- The turning shoulder of a welding arm; it joins waist and shoulder drives.
- Datum: waist axis, heights from the robot's foot; x forward, y left.
- Waist reducer case: 182 mm spigot, face at height 246, eight M10 on a 202 mm circle.
- Waist motor: upright at x −100, face at 326; 95 mm spigot, four M8 on 130 mm. Its pinion meets a 164 mm gear on the axis, at 282 to 298. That gear's bearing, 78 mm outside, starts at 301.
- Shoulder axis: x 155, height 470, along y. Reducer output, 126 mm, faces y −30, with twelve M10 on 88 mm. Motor face: y 25, 110 mm spigot, four M8 on 145 mm.
- The arm swings from −75° to 135°. Its stop post, at radius 140, presses with 10.7 kN just past each end.
- The fixed base's rim, 284 mm across, ends at 268.
- The waist swings 165° each way. The base's stop post, 32 mm across its sleeve, stands at radius 182, 120° to the left of forward, and ends at 250. It presses with 6.6 kN.
- A fixed cable pipe, 50 mm outside, runs up the waist axis to 332.
- The shoulder motor's guard stands at about 292 on three M8, at x 152, y 62; x 152, y 190; and x 56, y 190. Three cable clamps take two M6 each, 40 mm apart on two of them and 20 mm on the third.
- Peaks: 1200 N m waist, 1500 N m shoulder. Grease inside, spatter outside; 120 a year.

Two drives at right angles need true seats in one rigid piece that is light enough to swing. A356 sand casting gives that, with cores for the gear room, the shoulder bores and the outside of the ear. A welded build would need far more fitting.

A 20 mm plate covers the base with a 4 mm gap and runs on to the front left. Its middle rises as a drum over the gears. A square boss behind takes the waist motor.

One upright ear holds the shoulder drive. It widens from 136 mm at the foot to 210 mm at the head and cannot be drawn upward, so two outside cores that meet at y −35 shape it. Straight sides would tear the sand as it leaves the core boxes, so the outline draws in by 1.5° both ways from that joint, which is 1.5 mm at most. The window in the foot narrows likewise from its mouth, by 2 mm a side at its floor. Motor and reducer sit on opposite sides of an 18 mm wall, in bores on the same axis, so the motor's gear runs straight into the reducer. Twelve M10 must each clamp 1500 / (12 × 0.044 × 0.15) = 19 kN to hold the peak by friction. A bare head bears on only 106 mm² of the wall. That makes 179 MPa, and A356-T6 yields at about 165, so the seats would sink and the screws slacken. Each screw therefore gets a hardened washer, 20 mm across and 2 mm thick, which still fits the 110 mm bore and brings the pressure down to 87 MPa. An M10×35 then reaches 35 − 18 − 2 = 15 mm into the reducer.

Two buttresses on the ear's rim meet the arm's post squarely, 3° past its travel. Their draft leaves a gap of 1 mm at most along the post, which its TPU sleeve takes up. Drilled ways with M6 plugs serve both grease baths. Cast pads carry the cable clamps.

The model, in build123d:

```python
"""Turret."""

import math
from collections import namedtuple
from functools import cache
from build123d import *

J2_OUT, J2_UP = 155, 470
TRAVEL = {"J1": (-165, 165), "J2": (-75, 135), "J3": (-170, 83), "J4": (-180, 180),
          "J5": (-130, 130), "J6": (-360, 360), "E1": (-90, 90), "E2": (-360, 360)}
DRAFT, STOCK = 1.5, 3  # sand castings: degrees, and machining stock. The foundry delivers A356 as T6, and iron stress-relieved.
LEAD = 0.5  # lead-in chamfer
PRESS = 0.02  # interference of a bearing ring or dowel
O_RING_CORD, GLAND, GROOVE_W = 2, 1.5, 3  # an O-ring is squeezed by a quarter
CORNER_GLAND = 1.4 * O_RING_CORD  # a chamfer that squeezes it by 18%
ZERO_PIN = 6
PITCH = {3: 0.5, 4: 0.7, 5: 0.8, 6: 1, 8: 1.25, 10: 1.5, 12: 1.75, 16: 2}
CLEAR = {3: 3.4, 4: 4.5, 5: 5.5, 6: 6.6, 8: 9, 10: 11, 12: 13.5, 16: 18}
Motor = namedtuple("Motor", "frame length spigot spigot_l circle m flange shaft shaft_l key cap grams name")
MOTOR_130 = Motor(130, 205, 110, 6, 145, 8, 12, 22, 55, 6, 45, 9600, "AC servo motor 130 frame 200 V 2 kW 6.4 N m")
MOTOR_110 = Motor(110, 165, 95, 6, 130, 8, 12, 19, 45, 6, 40, 5800, "AC servo motor 110 frame 200 V 1.2 kW 4 N m")
MOTOR_40 = Motor(40, 96, 30, 2.5, 46, 4, 4, 8, 20, 0, 22, 650, "AC servo motor 40 frame 200 V 100 W 0.32 N m")
Cycloid = namedtuple("Cycloid", "length carrier body flange z0 z1 case_bolts carrier_bolts ratio name")
RV_50C = Cycloid(68, 150, 182, 222, 29, 53, (8, 202, 10, 22.5), (6, 112, 12, 0), 31.54, "hollow cycloidal reducer RV-50C")
RV_60N = Cycloid(70, 126, 146, 183, 30, 50, (18, 160, 6, 10), (12, 88, 10, 15), 121, "cycloidal reducer RV-60N-121")
RV_20E = Cycloid(65, 105, 124, 145, 20, 40, (10, 135, 6, 0), (6, 74, 10, 0), 161, "cycloidal reducer RV-20E-161")
RV_80E = Cycloid(84, 140, 190, 222, 30, 52, (12, 206, 8, 15), (6, 110, 12, 0), 153, "cycloidal reducer RV-80E-153")
Wave = namedtuple("Wave", "length output body flange z0 z1 pilot case_bolts output_bolts ratio name")
CARRIER_RING = {RV_60N: 103, RV_20E: 50, RV_80E: 129}  # bore of the O-ring under the carrier's face
SEAT = 3
J1_CARRIER_Z = 193
PIPE_D = 50
J1_MODULE, J1_TEETH = 2, (20, 80)
J1_MOTOR_X = -J1_MODULE * sum(J1_TEETH) / 2
CENTRE_BEARING, CENTRE_BEARING_Z, PIPE_SEAL = (60, 78, 10), 301, (50, 65, 8)
PINION_Z = 280
J1_STOP_R = 182
J1_STOP_ANGLE = 120
SLEEVE_D = 32
TURRET_D, TURRET_UNDER, TURRET_LIP, TURRET_TOP = 316, 272, 292, 326
EAR_R, EAR_Y, J2_MOTOR_Y = 105, -75, 25
J2_CARRIER_Y, J2_WALL = -30, 18
J2_STOP_R = 140
J2_OVERRUN = 3
BUTTRESS_W = 40
J2_ZERO = (-116, -10)
Clamp = namedtuple("Clamp", "group bore span length up grip")
LARGE_CLAMP = Clamp("4", 28, 40, 59, 21, 34)
SMALL_CLAMP = Clamp("1A", 12, 20, 37, 13.5, 21)
WAYS = {"+X": (1, 0, 0), "-X": (-1, 0, 0), "+Y": (0, 1, 0), "-Y": (0, -1, 0), "+Z": (0, 0, 1), "-Z": (0, 0, -1)}
HERE, FLIP, CUT = Location(), Rot(180, 0, 0), Mode.SUBTRACT


def facing(x, y, z, way="+Z"):
    """A place on a face, with its z axis pointing out of the metal."""
    return Location(Plane((x, y, z), x_dir=WAYS["+Y" if "X" in way else "+X"], z_dir=WAYS[way]))


def up(z):
    return Pos(0, 0, z)


def polar(r, angle):
    return r * math.cos(math.radians(angle)), r * math.sin(math.radians(angle))


def many(at):
    return at if isinstance(at, list) else [at]


def each(places, shift):
    return [at * then for at in many(places) for then in many(shift)]


def spots(at, points):
    return each(at, [Pos(x, y) for x, y in points])


def ring(at, bolts):
    count, circle, _, first = bolts
    return spots(at, [polar(circle / 2, first + 360 * k / count) for k in range(count)])


def pair(at, span):
    return spots(at, [(0, -span / 2), (0, span / 2)])


def disc(d):
    with BuildSketch() as sketch:
        Circle(d / 2)
    return sketch.sketch


def oblong(w, h, r=0):
    with BuildSketch() as sketch:
        RectangleRounded(w, h, r) if r else Rectangle(w, h)
    return sketch.sketch


def rounded(*points):
    """A polygon through (x, y, corner radius), counter-clockwise."""
    with BuildSketch() as sketch:
        Polygon(*[p[:2] for p in points], align=None)
        for x, y, r in points:
            if r:
                fillet(sketch.vertices().sort_by_distance((x, y, 0))[0], r)
    return sketch.sketch


def belt(*wheels):
    """The outline of a band laid counter-clockwise round circles (x, y, r); a negative r presses it in from outside."""
    normals = []
    for (x0, y0, r0), (x1, y1, r1) in zip(wheels, wheels[1:] + wheels[:1]):
        normals.append(math.degrees(math.atan2(y1 - y0, x1 - x0) - math.acos((r0 - r1) / math.hypot(x1 - x0, y1 - y0))))
    arcs = []
    for (x, y, r), start, end in zip(wheels, normals[-1:] + normals, normals):
        sweep_angle = (end - start) % 360 - (360 if r < 0 else 0)
        arcs.append([Vector(x, y) + Vector(*polar(r, start + sweep_angle * k / 2)) for k in range(3)])
    with BuildSketch() as sketch:
        with BuildLine():
            for arc, following in zip(arcs, arcs[1:] + arcs[:1]):
                ThreePointArc(*arc)
                Line(arc[-1], following[0])
        make_face()
    return sketch.sketch


def pad(at, sketch, height, edge=0, slope=0, mode=Mode.ADD):
    """Extrudes a sketch from each place, with draft and a rounded far edge if given."""
    with BuildPart() as lump:
        extrude(sketch, amount=height, dir=(0, 0, 1))
        if slope:
            draft([f for f in lump.faces() if abs(f.normal_at().Z) < 0.5], Plane.XY, math.copysign(slope, height))
        if edge:
            fillet(lump.edges().group_by(Axis.Z)[-1 if height > 0 else 0], edge)
    add([place * lump.part for place in many(at)], mode=mode)


def boss(at, sketch, height, edge=0, mode=Mode.ADD):
    """A cast pad or pocket."""
    pad(at, sketch, height, edge, DRAFT, mode)


def rod(at, d, height, mode=Mode.ADD):
    pad(at, disc(d), height, mode=mode)


def spin(points, at=HERE, mode=Mode.ADD):
    """Revolves an (r, z) outline about the place's axis."""
    with BuildPart() as lump:
        with BuildSketch(Plane.XZ):
            Polygon(*points, align=None)
        revolve(axis=Axis.Z)
    add([place * lump.part for place in many(at)], mode=mode)


Feature = namedtuple("Feature", "kind name places size depth over lead pitch", defaults=(0, 0, 0))


def flat(name, at, size, over=STOCK + 1):
    return Feature("flat", name, many(at), size, 0, over)


def pocket(name, at, size, depth, over=0):
    return Feature("pocket", name, many(at), size, depth, over)


def seat(name, at, d, depth, lead=LEAD):
    """An H7 bore."""
    return Feature("seat", name, many(at), d, depth, 0, lead)


def drilled(name, at, d, depth):
    return Feature("drill", name, many(at), d, depth)


def reamed(name, at, d, depth):
    return Feature("ream", name, many(at), d, depth)


def tapped(name, at, m, depth, pitch=None):
    return Feature("tap", name, many(at), m, depth, pitch=pitch or PITCH[m])


def groove(at, bore):
    """For an O-ring in a face."""
    return Feature("groove", "O-ring", many(at), bore + O_RING_CORD, GLAND)


def case_seat(name, at, unit):
    """Takes a reducer's back end, with an O-ring on its floor."""
    return seat(name, at, back_end(unit), unit.length - unit.z1 + GLAND)


def back_end(unit):
    return unit.pilot if isinstance(unit, Wave) else unit.body


def grease_ports(at, depth):
    """Inlet or outlet of a grease bath; M6 takes a DIN 71412 nipple."""
    return [tapped("grease ports", at, 6, 10), drilled("grease ways", at, 5, depth)]


def pilot_hole(feature):
    """Diameter and full depth of the drill that goes before a tap or reamer."""
    if feature.kind == "tap":
        return round(feature.size - feature.pitch + 0.01, 1), feature.depth + 2 * feature.pitch
    return (feature.size - 0.2, feature.depth + 0.5) if feature.kind == "ream" else (feature.size, feature.depth)


def machine(features):
    for f in features:
        if f.kind == "groove":
            inner, outer = (f.size - GROOVE_W) / 2, (f.size + GROOVE_W) / 2
            spin([(inner, -f.depth), (outer, -f.depth), (outer, 0), (inner, 0)], f.places, CUT)
            continue
        sketch = oblong(*f.size) if isinstance(f.size, tuple) else disc(f.size)
        pad(each(f.places, up(f.over)), sketch, -f.over - f.depth, mode=CUT)
        if f.kind in ("tap", "ream"):
            d, depth = pilot_hole(f)
            rod(f.places, d, -depth, CUT)
        if f.lead:
            spin([(0, -f.lead), (f.size / 2, -f.lead), (f.size / 2 + f.lead, 0), (0, 0)], f.places, CUT)


def core(at, *bores):
    """The cored hole for a row of (diameter, depth) bores, with stock left all round."""
    depth = -STOCK
    for d, length in bores:
        depth += length
        pad(at * up(10), disc(d - 2 * STOCK), -10 - depth, 3)


def cored(skin, room):
    with BuildPart() as casting:
        add(skin)
        add(room, mode=CUT)
    return casting.part


def motor_bolts(at, motor):
    return ring(at, (2 if motor is MOTOR_40 else 4, motor.circle, motor.m, 45))


def motor_seat(at, motor, depth):
    """Spigot bore, with a corner groove for the O-ring, and the four threads."""
    return [seat("motor spigot", at, motor.spigot, depth, CORNER_GLAND), tapped("motor screws", motor_bolts(at, motor), motor.m, 2 * motor.m + 2)]


J1_ZERO = Pos(*polar(132, -125))
J1_CASE_FACE = facing(0, 0, J1_CARRIER_Z + RV_50C.z1, "-Z")
J1_MOTOR_FACE = facing(J1_MOTOR_X, 0, TURRET_TOP)
J2_MOTOR_FACE = facing(J2_OUT, J2_MOTOR_Y, J2_UP, "+Y")
J2_CARRIER_FACE = facing(J2_OUT, J2_CARRIER_Y, J2_UP, "-Y")
J2_CARRIER_SCREWS = ring(facing(J2_OUT, J2_CARRIER_Y + J2_WALL, J2_UP, "+Y"), RV_60N.carrier_bolts)
GUARD_SCREWS = spots(up(TURRET_LIP), [(152, 62), (152, 190), (56, 190)])
TURRET_CLAMPS = [Pos(-14, -96, 377) * Rot(0, 0, 75), Pos(58, -201, 338) * Rot(0, -38, 0)]
BRANCH_CLAMP = Pos(-15, 92, TURRET_TOP + 20) * Rot(0, 0, 90)
J1_OUTLET = Pos(35, 62, TURRET_TOP - 1)
J2_INLET = facing(J2_OUT + EAR_R, 4, J2_UP, "+X")  # grease passes the reducer and leaves by the arm's hub
PIPE_SEAL_Z = CENTRE_BEARING_Z + CENTRE_BEARING[2] + 2


def from_below(z):
    return facing(0, 0, z, "-Z")


TURRET_CUTS = [
    flat("J1 case face", J1_CASE_FACE, 240),
    case_seat("J1 case", J1_CASE_FACE, RV_50C),
    pocket("gear room", J1_CASE_FACE * up(-16), 170, 38),
    seat("centre bearing", from_below(CENTRE_BEARING_Z - 1), CENTRE_BEARING[1] - PRESS, CENTRE_BEARING[2] + 1),  # warmed for fitting
    pocket("inner ring relief", from_below(PIPE_SEAL_Z - 2), 72, 2),
    seat("pipe seal", from_below(PIPE_SEAL_Z), PIPE_SEAL[1], PIPE_SEAL[2]),
    pocket("pipe", from_below(PIPE_SEAL_Z + PIPE_SEAL[2]), PIPE_D + 4, 6),
    tapped("J1 case screws", ring(J1_CASE_FACE, RV_50C.case_bolts), 10, 24),
    reamed("J1 zero hole", J1_ZERO * from_below(TURRET_UNDER), ZERO_PIN, TURRET_LIP - TURRET_UNDER + 1),
    flat("J1 motor face", J1_MOTOR_FACE, (128, 128, 12)),
    *motor_seat(J1_MOTOR_FACE, MOTOR_110, 7),
    pocket("pinion room", J1_MOTOR_FACE * up(-7), 50, TURRET_TOP - PINION_Z - 5),
    pocket("pinion nut", facing(J1_MOTOR_X, 0, PINION_Z - 2), 24, 11),
    flat("gate", facing(106, 236, TURRET_LIP - 10, "+Y"), (200, 40, 10)),
    flat("J2 motor face", J2_MOTOR_FACE, 180),
    *motor_seat(J2_MOTOR_FACE, MOTOR_130, J2_MOTOR_Y - J2_CARRIER_Y - J2_WALL),
    pocket("J2 input gear", J2_CARRIER_FACE * up(-J2_WALL) * FLIP, 42, J2_WALL + 1),
    drilled("J2 carrier screws", J2_CARRIER_SCREWS, CLEAR[10], J2_WALL),  # each screw sits on a hardened washer, 20 across
    pocket("J2 reducer shroud", facing(J2_OUT, EAR_Y, J2_UP, "-Y"), RV_60N.flange + 3, J2_CARRIER_Y - SEAT - EAR_Y),
    seat("J2 carrier", J2_CARRIER_FACE * up(SEAT), RV_60N.carrier, SEAT),
    groove(J2_CARRIER_FACE, CARRIER_RING[RV_60N]),
    reamed("J2 zero hole", facing(J2_OUT, EAR_Y, J2_UP, "-Y") * Pos(*J2_ZERO), ZERO_PIN, BUTTRESS_W + 1),
]
TURRET_JIG_HOLES = [
    *grease_ports(J1_OUTLET, 26), *grease_ports(J2_INLET, 44),
    tapped("guard", GUARD_SCREWS, 8, TURRET_LIP - TURRET_UNDER),
    tapped("cable clamps", pair(TURRET_CLAMPS, LARGE_CLAMP.span) + pair(BRANCH_CLAMP, SMALL_CLAMP.span), 6, 16),
]


def buttress(end, side):
    """A stop of J2, on the ear's rim. The post meets it squarely, a little past that end of the travel."""
    face = side * SLEEVE_D / 2
    outline = [(face, 70, 0), (face + side * 78, 70, 0), (face + side * 78, 100, 0), (face + side * 26, J2_STOP_R + 12, 10), (face, J2_STOP_R + 12, 4)]
    return Pos(J2_OUT, J2_UP) * Rot(0, 0, -end - side * J2_OVERRUN) * rounded(*outline[::side])


@cache
def turret_skin():
    parting = up(TURRET_UNDER)
    with BuildPart() as ear:
        outline = belt((J2_OUT, J2_UP, EAR_R), (62, TURRET_UNDER + 14, 12), (174, TURRET_UNDER + 14, 12))
        # Two outside cores meet at this joint, and the ear draws in from it both ways
        joint = facing(0, EAR_Y + BUTTRESS_W, 0, "-Y")
        boss(joint, outline, BUTTRESS_W, 8)
        boss(joint, outline, EAR_Y + BUTTRESS_W - J2_MOTOR_Y + 2, 8)
        boss(J2_MOTOR_FACE * up(-2), disc(176), STOCK + 2)
        for end, side in zip(TRAVEL["J2"], (-1, 1)):
            boss(joint, buttress(end, side), BUTTRESS_W)
        boss(facing(0, EAR_Y, 0, "-Y"), rounded((68, 302, 14), (156, 302, 14), (164, 364, 12), (68, 364, 14)), -76, 8, CUT)
    with BuildPart() as skin:
        lip = belt((0, 0, TURRET_D / 2), (180, -68, 22), (180, 216, 22), (32, 216, 22))
        boss(parting, lip, TURRET_LIP - TURRET_UNDER, 5)
        boss(parting, disc(232), TURRET_TOP - 1 - TURRET_UNDER, 8)
        boss(parting, disc(234), J1_CASE_FACE.position.Z - STOCK - TURRET_UNDER)
        boss(parting * Pos(J1_MOTOR_X, 0), oblong(122, 122, 16), TURRET_TOP + STOCK - TURRET_UNDER)
        add(ear.part)
        # Outrigger for the conduit's clamp, with the J1 stop lug under it
        outrigger = rounded((40, -238, 10), (84, -238, 10), (84, -190, 10), (122, -172, 10), (122, -100, 10), (40, -70, 10))
        boss(parting, outrigger, TURRET_TOP - TURRET_UNDER, 5)
        with BuildPart():
            boss(Pos(61, -203, TURRET_TOP - 6), oblong(38, 62, 6), 32)
            split(bisect_by=Plane(TURRET_CLAMPS[1]), keep=Keep.BOTTOM)
        boss(Pos(81, -137, TURRET_TOP), oblong(54, 48, 12), TURRET_LIP - TURRET_TOP, 5, CUT)
        boss(parting * Rot(0, 0, J1_STOP_ANGLE - 180) * Pos(J1_STOP_R, 0), oblong(36, 36, 6), -42, 3)
        for clamp, size in ((TURRET_CLAMPS[0], (38, 68, 8)), (BRANCH_CLAMP, (36, 54, 8))):
            height = clamp.position.Z - TURRET_UNDER
            boss(clamp * up(-height), oblong(*size), height, 2)
    return skin.part


@cache
def turret_room():
    with BuildPart() as room:
        core(J1_CASE_FACE, (RV_50C.body, 17), (170, 37), (PIPE_D + 4, 40))
        core(J1_MOTOR_FACE, (50, 40))
        core(J2_MOTOR_FACE, (MOTOR_130.spigot, J2_MOTOR_Y - J2_CARRIER_Y - J2_WALL), (42, 40))
        pad(J2_MOTOR_FACE * up(-10), disc(126), -23, 6)
        core(facing(J2_OUT, EAR_Y, J2_UP, "-Y"), (RV_60N.flange + 3, J2_CARRIER_Y - SEAT - EAR_Y))
    return room.part


blank = cored(turret_skin(), turret_room())
features = TURRET_CUTS + TURRET_JIG_HOLES

with BuildPart() as piece:
    add(blank)
    machine(features)

result = piece.part
```
